- The centre of a quadcopter's frame: it joins four arms and carries battery, electronics and camera.
- Datum: the point where the arms' axes cross, square to each other in one level plane.
- Arms: carbon tubes, 24 mm outside, whose inner ends stand 16 mm from the centre.
- Each arm's 3 x 26 mm pin crosses it 45 mm out and leans 3° from upright about the arm, the sense alternating from arm to arm: on each side of the craft, the tops of the front and rear pins lean toward each other.
- Two 3 mm leads and a 1.6 mm lead enter each tube from below the centre.
- Battery post: 8 mm round, stands on the centre 13 mm above the plane, M4 screw from below.
- M3 spacers bear 1 mm above and below the plane, on a 60 mm square between the arms. One more stands 31 mm aft.
- Room: leg brackets begin 93 mm out; a circuit board lies 26 mm below.
- Load: 39 N up on each arm, 362 mm out. Stiffness matters most.
- 50 a year.

Each arm brings 39 × 302 = 11.8 N m to the mouth of its socket, 60 mm out. The height is limited by the post's seat, so the material has to supply the stiffness. Titanium has about one and a half times that of aluminium. At 50 a year it is milled from a solid block.

- The sockets are 24.2 mm bores, 44 mm deep, for glue. Their walls are 0.9 mm thick on the flats, so they are bored while the block is still whole, and the cross is milled out afterwards.
- Inside the sockets the cable ways narrow to 18 mm. That leaves 4 mm of floor and roof to carry each arm's moment across. The leads enter by a 16 mm window below. On sharp edges, vibration can cut their insulation and short the battery through the core: they need a radius of at least 0.5 mm. So the edges of the window and of the cable ways are rounded to 0.8 mm, the inner ones with a ball-shaped burr through the window and the sockets. Only the rim of the screw's seat in the roof, which no lead turns over, stays plain.
- A 2 mm web between the arms takes the spacers.
- The post's screw bears under a 1.8 mm roof.
- The pin holes set how the rotors lean, so they are drilled last, in a jig.

CAD program (FreeCAD, mm):

```python
"""Core."""

import math

import FreeCAD as App
import Part
from FreeCAD import Vector

BOND = 0.2  # play of a bonded round seat, on the diameter
LEAD_IN = 0.3
M3_CLEAR = 3.4
PIN_PLAY = 0.1  # round a bonded pin, on the diameter
ARM_ANGLES = (315, 225, 135, 45)
SENSES = (1, -1, 1, -1)  # 1: the rotor turns anticlockwise, seen from above
CANT = 3  # each rotor leans about its arm, to help yaw; the pins at both ends of the arm set it
ARM_D = 24
ARM_ROOT = 16
ARM_PIN_R = 45
ARM_PIN_D = 3
CORE_REACH, CORE_HALF, CORE_ROUND, CORE_CORNER = 60, 13, 12, 8
CORE_WAY, CORE_WINDOW = 18, 16  # cable ways, small enough for the floor to carry each arm's moment across
CORE_LIP = 0.8  # rounds the edges that the leads turn over; under 0.5 they can cut the insulation
CORE_TOP_HOLE, CORE_SPOT, CORE_ROOF = 4.5, 9, 1.8  # seat of the battery post's screw
CORE_WEB, WEB_ROOT, WEB_TIP, WEB_ROUND, WEB_MARK = 2, 42, 36, 7, 22
POST_SQUARE = 60  # the spacers' holes in the webs: 4 x M3 on a 60 mm square


def rod(d, z0, z1):
    """A round bar along z."""
    return Part.makeCylinder(d / 2, z1 - z0, Vector(0, 0, z0))


def plate(points, thickness):
    """A plate, centred on z = 0, through corners (x, y), or (x, y, radius) where it is rounded."""
    z = -thickness / 2
    corners = [Vector(p[0], p[1], z) for p in points]
    ends, arcs = [], []  # where each corner begins and ends, and its arc
    for i, p in enumerate(points):
        corner = corners[i]
        if len(p) == 2:
            ends.append((corner, corner))
            arcs.append(None)
            continue
        r = p[2]
        back = (corners[i - 1] - corner).normalize()
        ahead = (corners[(i + 1) % len(corners)] - corner).normalize()
        half = back.getAngle(ahead) / 2
        inward = (back + ahead).normalize()
        start = corner + back * (r / math.tan(half))
        end = corner + ahead * (r / math.tan(half))
        middle = corner + inward * (r / math.sin(half) - r)
        ends.append((start, end))
        arcs.append(Part.Arc(start, middle, end).toShape())
    edges = []
    for i, arc in enumerate(arcs):
        if arc:
            edges.append(arc)
        edges.append(Part.LineSegment(ends[i][1], ends[(i + 1) % len(ends)][0]).toShape())
    return Part.Face(Part.Wire(edges)).extrude(Vector(0, 0, thickness))


def turn(axis, angle):
    """A turn about an axis through the origin."""
    return App.Placement(Vector(0, 0, 0), App.Rotation(axis, angle))


def at(places, tool):
    """Copies of a tool at the places."""
    return [tool.transformed(place.toMatrix()) for place in places]


X, Y, Z = Vector(1, 0, 0), Vector(0, 1, 0), Vector(0, 0, 1)
CANTED = [turn(Z, angle) * turn(X, CANT * sense) for angle, sense in zip(ARM_ANGLES, SENSES)]


def core_outline():
    quarter = [(CORE_REACH, -CORE_HALF), (CORE_REACH, CORE_HALF), (CORE_HALF, CORE_HALF, CORE_CORNER)]
    return quartered(quarter)


def web_outline():
    return quartered([(CORE_REACH, -CORE_HALF), (CORE_REACH, CORE_HALF), (WEB_ROOT, CORE_HALF, WEB_ROUND),
                      (WEB_TIP, WEB_TIP, WEB_ROUND), (CORE_HALF, WEB_ROOT, WEB_ROUND)])


def quartered(corners):
    """The corners four times, each a quarter turn further."""
    return [(c * x - s * y, s * x + c * y, *r) for c, s in ((1, 0), (0, 1), (-1, 0), (0, -1)) for x, y, *r in corners]


CORE_PINS = [turn(Z, -45) * arm * App.Placement(Vector(ARM_PIN_R, 0, 0), App.Rotation()) for arm in CANTED]
CORE_MARKS = [(WEB_MARK, -WEB_MARK), (-WEB_MARK, WEB_MARK)]


def is_lip(edge):
    """Whether a curved edge is the window's mouth or borders a cable way, but not at the screw's seat."""
    x, y, z = edge.valueAt((edge.FirstParameter + edge.LastParameter) / 2)
    out = x * x + y * y
    mouth = z < 0.1 - CORE_HALF and out < (CORE_WINDOW / 2) ** 2 + 0.1
    way = abs(min(x * x, y * y) + z * z - (CORE_WAY / 2) ** 2) < 0.1 and out > (CORE_SPOT / 2) ** 2 + 1
    return mouth or way


core = plate(core_outline(), 2 * CORE_HALF)
rims = [e for e in core.Edges if abs(e.CenterOfMass.z) > CORE_HALF - 0.1
        and max(abs(e.CenterOfMass.x), abs(e.CenterOfMass.y)) < CORE_REACH - 1]
core = core.makeFillet(CORE_ROUND, rims)
core = core.fuse(plate(web_outline(), CORE_WEB)).removeSplitter()

sides = [turn(Z, angle) * turn(Y, 90) for angle in (0, 90, 180, 270)]  # z runs outwards along each arm
core = core.cut(at(sides, rod(CORE_WAY, 0, CORE_REACH)))
core = core.cut(at(sides, rod(ARM_D + BOND, ARM_ROOT, CORE_REACH)))
seat_r = (ARM_D + BOND) / 2
lead_in = Part.makeCone(seat_r, seat_r + LEAD_IN, LEAD_IN, Vector(0, 0, CORE_REACH - LEAD_IN))
core = core.cut(at(sides, lead_in))

core = core.cut(rod(CORE_WINDOW, -CORE_HALF, 0))
core = core.cut(rod(CORE_TOP_HOLE, 0, CORE_HALF))
core = core.cut(rod(CORE_SPOT, 0, CORE_HALF - CORE_ROOF))
lips = [e for e in core.Edges if not isinstance(e.Curve, (Part.Line, Part.LineSegment)) and is_lip(e)]
core = core.makeFillet(CORE_LIP, lips)

# each leans by its rotor's cant
core = core.cut(at(CORE_PINS, rod(ARM_PIN_D + PIN_PLAY, -2 * CORE_HALF, 2 * CORE_HALF)))

posts = [(x, y) for x in (-POST_SQUARE / 2, POST_SQUARE / 2) for y in (-POST_SQUARE / 2, POST_SQUARE / 2)]
m3 = rod(M3_CLEAR, -CORE_HALF, CORE_HALF)
# the two marked webs go fore and aft; the aft hole takes the single spacer
core = core.cut([m3.translated(Vector(x, y, 0)) for x, y in posts + CORE_MARKS])

result = core
Part.show(result)
```
